This cover closes the underside of a model helicopter servo and keeps its circuit board in place. With z 0 at the servo's underside, it meets a 20.1 x 40.1 mm aluminium case at z 5.4, which has a rebate 19 x 39 mm, 0.8 deep. Four 2 mm screws at (±7.5, ±17.7) pull it up; their heads, 3.5 across and 1.3 high, must not stand below the underside. The board, 16.8 mm wide, spans y -18.2 to 17.2 with its lower face at z 2.4, and is pressed up by a foam pad 2 mm thick when free. Its corners are cut away beyond x 5.2 and y 15.2. Above it the motor, 17 mm across and centred at (0, -10), reaches down inside the cover to z 3.4. At the +y end a rubber grommet with a neck 5.6 mm wide crosses the wall between z 2.3 and the seam. Behind the aluminium rim the neck rises on into the rebate, to z 6.2, and inside the wall it ends in a flange 7 mm wide that spans y 17.65 to 18.55. It works dry, from -20 to +60 C. Yearly need: 20,000.

PA6-GF30, moulded, with the parting line at the seam and 0.6 degree of draft. A 1.1 mm floor leaves 1.3 mm under the board, so the 2 mm pad is squeezed by about a third and pushes the board up.

The four corners step in by 1.4 mm, which sinks the 1.3 mm screw heads just clear of the underside. Inside, the floor rises to z 2.2 over each step, leaving 0.8 mm under the head. A post round each 2.2 mm screw hole runs from there up to the aluminium, so the clamping force goes straight through and does not bend the floor.

A lip 0.8 mm high enters the rebate with 0.05 mm of play a side and locates the cover. At the +y end the wall is notched 5.6 mm wide down to z 2.3 for the grommet's neck, and a saddle behind the notch supports its inner flange.

The model, in CadQuery:

```python
"""Bottom cover."""

import cadquery as cq

WIDTH = 20.1
LENGTH = 40.1
CORNER_R = 1.2
WALL, INNER_R = 1.4, 0.6
DRAFT = 0.6
LOWER_SEAM = 5.4
RIM = 0.55
REBATE = 0.8
REBATE_R = 1.5
PLAY = 0.05
INNER_W, INNER_L = WIDTH - 2 * WALL, LENGTH - 2 * WALL
LEAD_IN = 0.3
SCREW_X, SCREW_Y = 7.5, 17.7
SCREW_CLEAR = 2.2
SCREW_BOSS_D = 4
SCREWS = [(i * SCREW_X, k * SCREW_Y) for i in (-1, 1) for k in (-1, 1)]
FLOOR, FOOT_R = 1.1, 0.6
NOTCH_X, NOTCH_DEPTH, NOTCH_R = 5.3, 1.4, 2
STEP_Z = 2.2  # inside of the corner steps, clear of the board
BOARD_Z = 2.4
BOARD_T = 0.8
CORE_D = 1.3
LEAD_Z = BOARD_Z + BOARD_T + CORE_D / 2
NECK_W = 5.6
NECK_H = 2 * (LOWER_SEAM - LEAD_Z)
FLANGE_T = 0.9


def level(z):
    return cq.Workplane("XY", origin=(0, 0, z))


def rounded_rect(width, length, r):
    return cq.Sketch().rect(width, length).vertices().fillet(r)


def corner_posts(d):
    """Four posts of this diameter round the case screws, each filled out into its corner."""
    reach = 2
    return (
        cq.Sketch()
        .rarray(2 * SCREW_X + reach, 2 * SCREW_Y + reach, 2, 2)
        .rect(d + reach, d + reach)
        .reset()
        .vertices()
        .fillet(d / 2)
    )


def lip(z, way):
    """The lip that enters a rebate of the middle case, up (1) or down (-1) from the seam at z."""
    return (
        level(z)
        .placeSketch(rounded_rect(WIDTH - 2 * (RIM + PLAY), LENGTH - 2 * (RIM + PLAY), REBATE_R))
        .extrude(way * REBATE)
        .faces(">Z" if way > 0 else "<Z")
        .edges()
        .chamfer(LEAD_IN)
    )


def corner_steps(height, inset=0.0):
    """The four corners of the bottom cover that step back for the screw heads."""
    size = 2 * (WIDTH / 2 - NOTCH_X + inset)
    return (
        cq.Workplane("XY")
        .rarray(WIDTH, LENGTH, 2, 2)
        .rect(size, size)
        .extrude(height)
        .edges("|Z")
        .fillet(NOTCH_R + inset)
    )


def bottom_cover_skin():
    """The outside of the bottom cover, solid. The mould parts at the seam."""
    return (
        level(LOWER_SEAM)
        .placeSketch(rounded_rect(WIDTH, LENGTH, CORNER_R))
        .extrude(-LOWER_SEAM, taper=DRAFT)
        .faces("<Z")
        .edges()
        .fillet(FOOT_R)
        .cut(corner_steps(NOTCH_DEPTH))
        .union(lip(LOWER_SEAM, 1))
    )


def bottom_cover_room():
    """The hollow of the bottom cover."""
    top = LOWER_SEAM + REBATE
    posts = (
        level(top)
        .placeSketch(corner_posts(SCREW_BOSS_D - 0.1))
        .extrude(STEP_Z - top, taper=-DRAFT)
    )
    screw_holes = (
        level(NOTCH_DEPTH)
        .pushPoints(SCREWS)
        .circle(SCREW_CLEAR / 2)
        .extrude(top - NOTCH_DEPTH, taper=-DRAFT)
    )
    # Notch for the grommet's neck, and a saddle under its flange
    saddle = cq.Workplane("XY", origin=(0, INNER_L / 2 - FLANGE_T - 0.1, 0)).box(
        2 * NOTCH_X, WALL + FLANGE_T, LOWER_SEAM - NECK_H, centered=(True, False, False)
    )
    notch = cq.Workplane("XY", origin=(0, LENGTH / 2 - WALL / 2, LOWER_SEAM - NECK_H)).box(
        NECK_W, WALL + 1, NECK_H + REBATE, centered=(True, True, False)
    )
    return (
        level(top)
        .placeSketch(rounded_rect(INNER_W, INNER_L, INNER_R))
        .extrude(FLOOR - top, taper=DRAFT)
        .faces("<Z")
        .edges()
        .fillet(0.4)
        .cut(corner_steps(STEP_Z, 1))
        .cut(posts)
        .union(screw_holes)
        .cut(saddle)
        .union(notch)
    )


result = bottom_cover_skin().cut(bottom_cover_room())
```
